A quadcopter's arm holds one motor and carries a quarter of the craft on the ground. Datum: floor level below the root; x outward, y across, z up (mm).

1. The root fits between two plates. The lower one is 4 thick, its top at z = 24 and its edge at x = 6.5. The upper one's underside is at z = 64.
2. M2.5 clearance holes: both plates at (0, ±11.5), the upper also at (−19.5, ±8). The lower plate's edge has a notch 8.2 wide and 3.1 deep, open outward, at y = 0.
3. Motor: axis x = 168, seat z = 64, base 27 across and 3.5 thick. M3 threads on a 16 × 19 diagonal cross, screws M3 × 8, washers 0.5. A 6 mm clip projects below. Three curved vents pass through the base, 3.4 wide on a radius of 8.4, at 0°, 90° and 270° from +x.
4. Thrust: 6.9 N upward.
5. Flat drop: 350 g per arm from 100 mm; screw heads at z = 17.5 stay clear.
6. Four a year, interchangeable, within 220 × 220 in plan.

The drop governs. With an estimated 14 mm of give, the peak is 2 × 0.35 × 9.81 × 114/14 = 56 N at the foot, and 3.5 mm stays free under the screw heads.

I print the arm in PETG with its flat top on the bed, so the beam bends along the layers. The beam is 14 mm deep: two 2.3 mm rails with inward flanges, joined by a 6.6 mm deep lattice. Near the root the landing stress is about 28 MPa, against about 45 for PETG along its layers.

Two posts join the plates' levels. Bores of 3.2 mm take M2.5 heat-set inserts, 4 mm long and 3.5 mm over the knurl. An 8 mm key fits the notch, with a slope that prints unsupported.

The hollow leg tapers to 5.5 × 8 mm at x ≈ 154. The pad is 4.2 mm thick, so an M3 × 8 screw on its washer enters the motor base by 3.3 mm and stops short of its far face. A 9 mm hole clears the clip. The root is symmetrical about its centre line, so the same arm fits every corner.

The model, in CadQuery:

```python
"""Arm."""

import math
import cadquery as cq

REACH = 168  # outer root screws to the motor axis
BELLY = 20  # under the bottom plate: the arms spring 14 mm in a 100 mm drop with the payload
PLATE_GAP = 40
PLATE_T = 4  # thickness of the bottom plate
FLOOR_DECK = BELLY + PLATE_T  # top of the bottom plate
DECK = FLOOR_DECK + PLATE_GAP  # top of the arms
TAB_END, TAB_HALF, TAB_STEP, TAB_R = -24.5, 12.5, -6, 4
TAB_T = 6
TAB_WINDOW_AT, TAB_WINDOW = -7.5, (19, 13)
ROOT_FACE, ROOT_BACK = 6.5, 12.5
ROOT_ARCH = (14, 8, 30)  # width, sill and crown above the bottom plate
OUTER_SCREWS = [(0, 11.5), (0, -11.5)]
INNER_SCREWS = [(-19.5, 8), (-19.5, -8)]
POST_END, POST_INSIDE = -4, 7  # two posts between the plates carry the arm's bending
KEY_W, KEY_REACH, KEY_H, KEY_R, KEY_PLAY, LIP_W = 8, 3, 3, 2, 0.1, 26  # a key and a lip locate each arm on the bottom plate's edge
INSERT_BORE, INSERT_HOLE = 3.2, 6  # 0.3 under the knurl, which the melt fills, and 2 deeper than the insert
LEAD_IN = 0.4
WAIST_AT, WAIST_HALF, WAIST_R = 75, 11.6, 600
RAIL_T, FLANGE_W, FLANGE_LAND = 2.3, 4.4, 1
BEAM_H, RIB_H = 14, 6.6  # 1.8 mm of sag under 1.2 kg at 130 mm
KNEE = (8, 8)  # length and height of the gusset under each rail
SPINE_T, BRACE_T = 2.4, 1.8
BRACE_PEAKS, BRACE_SLOPE = (25.5, 55, 83, 111.5, 141), 48
LATTICE_END, NODE_R, GUSSET_AT, GUSSET_R = 141.5, 0.6, 136.5, 5
PAD_R, PAD_END, HORN_HALF = 20, 182.5, 22.3
PAD_T = 4.2
PAD_SLOT_R, PAD_SLOT_W, PAD_SLOT_ARC, PAD_SLOT_SLOPE = 14.7, 6, 34, 1.2
PAD_RIM = 19
CLIP_HOLE = 9
LEG = [(DECK - PAD_T, 142, 157.5, 15), (DECK - 20, 144, 157, 11), (DECK - 42, 147.5, 157, 7), (0, 151.5, 157, 4)]
LEG_HOLLOW = [(DECK, 143.2, 153, 13), (DECK - 11, 144.6, 152, 10), (DECK - 29, 149, 152, 3)]
MOTOR_CROSS = (16, 19)
MOTOR_SCREW_HOLE = 3.4
VENTS, VENT_R, VENT_W, VENT_ARC = (0, 90, 270), 8.4, 3.4, 14  # through the base and the pad under it


def polar(r, angle, x=0, y=0):
    return x + r * math.cos(math.radians(angle)), y + r * math.sin(math.radians(angle))


def half_width(x, inset=0):
    """Half the arm's width at x, less an inset: each flank is one flat arc."""
    return WAIST_HALF + WAIST_R - math.sqrt((WAIST_R + inset) ** 2 - (x - WAIST_AT) ** 2)


def underside(x, z):
    """A workplane that faces down; its y runs towards -y."""
    return cq.Workplane(cq.Plane((x, 0, z), (1, 0, 0), (0, 0, -1)))


MOTOR_HOLES = [polar(MOTOR_CROSS[k % 2] / 2, 45 + 90 * k) for k in range(4)]


def arm_plan():
    """The arm from above: root tab, waisted beam, round pad and two horns."""
    root, blend, horn = half_width(ROOT_FACE), polar(PAD_R, 120, REACH), polar(PAD_R, 68, REACH)
    return (
        cq.Workplane()
        .moveTo(TAB_END, 0)
        .lineTo(TAB_END, TAB_HALF - TAB_R)
        .radiusArc((TAB_END + TAB_R, TAB_HALF), TAB_R)
        .lineTo(TAB_STEP - 1, TAB_HALF)
        .spline([(TAB_STEP + 5, root)], tangents=[(1, 0), (1, 0)], includeCurrent=True)
        .lineTo(ROOT_FACE, root)
        .threePointArc((WAIST_AT, WAIST_HALF), blend)
        .radiusArc(horn, PAD_R)
        .radiusArc((PAD_END - 1, HORN_HALF), -PAD_R / 2)
        .lineTo(PAD_END, HORN_HALF)
        .lineTo(PAD_END, 0)
        .mirrorX()
    )


def channel(inset):
    """The room between the two rails, seen from above."""
    start, waist, end = (half_width(x, inset) for x in (ROOT_BACK, WAIST_AT, LATTICE_END))
    return (
        cq.Workplane()
        .moveTo(ROOT_BACK, start)
        .threePointArc((WAIST_AT, waist), (LATTICE_END, end))
        .lineTo(LATTICE_END, -end)
        .threePointArc((WAIST_AT, -waist), (ROOT_BACK, -start))
        .close()
    )


def lattice_openings():
    """The channel less its spine and zigzag braces, which blend at their nodes."""
    openings = cq.Sketch().face(channel(RAIL_T).val())
    openings.push([(WAIST_AT, 0)]).rect(2 * REACH, SPINE_T, mode="s")
    for peak in BRACE_PEAKS:
        top = half_width(peak) - RAIL_T / 2
        length = top / math.sin(math.radians(BRACE_SLOPE))
        for side in (1, -1):
            for lean in (BRACE_SLOPE, 180 - BRACE_SLOPE):
                middle = polar(length / 2, -side * lean, peak, side * top)
                openings.push([middle]).rect(length, BRACE_T, angle=-side * lean, mode="s")
    openings.push([(GUSSET_AT, half_width(GUSSET_AT)), (GUSSET_AT, -half_width(GUSSET_AT))]).circle(GUSSET_R, mode="s")
    faces = openings.reset().clean().faces().vals()
    wires = [face.outerWire().offset2D(-NODE_R)[0].offset2D(NODE_R)[0] for face in faces if face.Area() > BRACE_T**2]
    return cq.Workplane().newObject(wires).toPending()


def leg_loft(rows, ruled=False):
    sections = []
    for z, x0, x1, half in rows:
        section = cq.Sketch().rect(x1 - x0, 2 * half).vertices().fillet((x1 - x0) / 4)
        sections.append(section.reset().wires().val().moved(cq.Location(((x0 + x1) / 2, 0, z))))
    return cq.Workplane(obj=cq.Solid.makeLoft(sections, ruled))


def curved_slot(r, middle, arc, width, depth):
    """A slot around the motor axis, from the deck down."""
    a, b = middle - arc / 2, middle + arc / 2
    inner, outer = r - width / 2, r + width / 2
    return (
        cq.Workplane(origin=(REACH, 0, DECK))
        .moveTo(*polar(outer, a))
        .threePointArc(polar(outer, middle), polar(outer, b))
        .threePointArc(polar(width / 2, b + 90, *polar(r, b)), polar(inner, b))
        .threePointArc(polar(inner, middle), polar(inner, a))
        .threePointArc(polar(width / 2, a - 90, *polar(r, a)), polar(outer, a))
        .close()
        .extrude(-depth)
    )


under = DECK - BEAM_H
width, sill, crown = ROOT_ARCH[0], FLOOR_DECK + ROOT_ARCH[1], FLOOR_DECK + ROOT_ARCH[2]

# each rail turns inward along its lower edge
inside = WAIST_HALF - RAIL_T
flanges = (
    cq.Workplane("YZ", origin=(WAIST_AT, 0, 0))
    .polyline([
        (inside + 1, under), (inside + 1, under + FLANGE_LAND + FLANGE_W + 1),
        (inside - FLANGE_W, under + FLANGE_LAND), (inside - FLANGE_W, under)])
    .close()
    .revolve(360, (WAIST_HALF + WAIST_R, 0), (WAIST_HALF + WAIST_R, 1))
    .intersect(
        cq.Workplane(origin=(ROOT_BACK, 0, 0))
        .box(LATTICE_END - ROOT_BACK, 2 * PAD_R, DECK, centered=(False, True, False))
    )
    .mirror("XZ", union=True)
)

# the lip lies along the bottom plate's edge, and the key drops into its notch
key = (
    cq.Workplane(origin=(ROOT_FACE + KEY_PLAY, 0, FLOOR_DECK - KEY_H))
    .box(ROOT_BACK - ROOT_FACE - KEY_PLAY, LIP_W, KEY_H, centered=(False, True, False))
    .union(
        cq.Workplane(origin=(ROOT_FACE, 0, FLOOR_DECK - KEY_H))
        .box(2 * KEY_REACH, KEY_W, KEY_H, centered=(True, True, False))
        .edges("|Z")
        .fillet(KEY_R)
    )
    .faces("<Z")
    .edges()
    .chamfer(2 * LEAD_IN)
)
# a slope, so that the key prints without support
key = key.union(
    cq.Workplane("XZ", origin=(ROOT_FACE, 0, FLOOR_DECK))
    .polyline([(0, 0), (0, KEY_REACH), (-KEY_REACH, 0)])
    .close()
    .extrude(KEY_W / 2, both=True)
)

# Side view: tab, root posts, knee, beam and pad.
arm = (
    cq.Workplane("XZ")
    .moveTo(ROOT_BACK, under - KNEE[1])
    .radiusArc((ROOT_BACK + KNEE[0], under), 1.2 * KNEE[1])
    .polyline([
        (LATTICE_END + 3, under), (LEG[0][2], DECK - PAD_T), (PAD_END + 1, DECK - PAD_T), (PAD_END + 1, DECK),
        (TAB_END - 1, DECK), (TAB_END - 1, DECK - TAB_T), (POST_END - 2, DECK - TAB_T), (POST_END, DECK - TAB_T - 2),
        (POST_END, FLOOR_DECK), (ROOT_BACK, FLOOR_DECK)], includeCurrent=True)
    .close()
    .extrude(HORN_HALF + 1, both=True)
    .intersect(arm_plan().extrude(DECK))
)

# Beam: two rails, with the lattice between them.
arm = (
    arm.cut(channel(RAIL_T).extrude(DECK - RIB_H))
    .cut(lattice_openings().extrude(DECK))
    .union(flanges)
)

# Root: the gap between the posts, the arch in the wall behind them, the tab's window, six insert holes and the key.
gap = (
    cq.Workplane(origin=(TAB_END, 0, FLOOR_DECK))
    .box(ROOT_FACE - TAB_END, 2 * POST_INSIDE, PLATE_GAP - TAB_T, centered=(False, True, False))
)
arch = (
    cq.Workplane("YZ", origin=(ROOT_FACE, 0, 0))
    .polyline([(0, sill), (width / 2, sill + width / 2), (width / 2, crown), (-width / 2, crown), (-width / 2, sill + width / 2)])
    .close()
    .extrude(ROOT_BACK - ROOT_FACE)
)
window = (
    cq.Workplane(origin=(TAB_WINDOW_AT, 0, DECK - TAB_T))
    .box(*TAB_WINDOW, TAB_T, centered=(True, True, False))
    .edges("|Z")
    .fillet(2)
)
arm = (
    arm.cut(gap)
    .cut(arch)
    .cut(window)
    .copyWorkplane(cq.Workplane(origin=(0, 0, DECK)))
    .pushPoints(OUTER_SCREWS + INNER_SCREWS)
    .cskHole(INSERT_BORE, INSERT_BORE + 2 * LEAD_IN, 60, INSERT_HOLE)
    .copyWorkplane(underside(0, FLOOR_DECK))
    .pushPoints(OUTER_SCREWS)
    .cskHole(INSERT_BORE, INSERT_BORE + 2 * LEAD_IN, 60, INSERT_HOLE)
    .union(key)
)

# Leg, hollow from above up to the pad's round rim.
rim = cq.Workplane(origin=(REACH, 0, DECK)).circle(PAD_RIM).extrude(-PAD_T)
arm = arm.union(leg_loft(LEG)).cut(leg_loft(LEG_HOLLOW, ruled=True).cut(rim))

# Pad: three curved slots, the motor's vents, its four screws and room for its clip.
for middle in (90, 270):
    arm = arm.cut(curved_slot(PAD_SLOT_R, middle, PAD_SLOT_ARC, PAD_SLOT_W, PAD_T))
for middle in VENTS:
    arm = arm.cut(curved_slot(VENT_R, middle, VENT_ARC, VENT_W, PAD_T))
arm = (
    arm.cut(cq.Workplane(origin=(REACH, 0, DECK)).circle(CLIP_HOLE / 2).extrude(-PAD_T))
    .copyWorkplane(underside(REACH, DECK - PAD_T))
    .pushPoints([(x, -y) for x, y in MOTOR_HOLES])
    .cskHole(MOTOR_SCREW_HOLE, MOTOR_SCREW_HOLE + LEAD_IN, 60, PAD_T)
)
# the inboard slot opens into the leg, on a slope that prints without support
rise = PAD_SLOT_SLOPE * BEAM_H
above_slope = (
    cq.Workplane("XZ", origin=(LEG[0][2] - 1, 0, DECK - PAD_T))
    .polyline([(-BEAM_H, -rise), (BEAM_H, rise), (-BEAM_H, rise)])
    .close()
    .extrude(PAD_R, both=True)
)
arm = arm.cut(curved_slot(PAD_SLOT_R, 180, PAD_SLOT_ARC, PAD_SLOT_W - 1, BEAM_H).intersect(above_slope))

result = arm
```
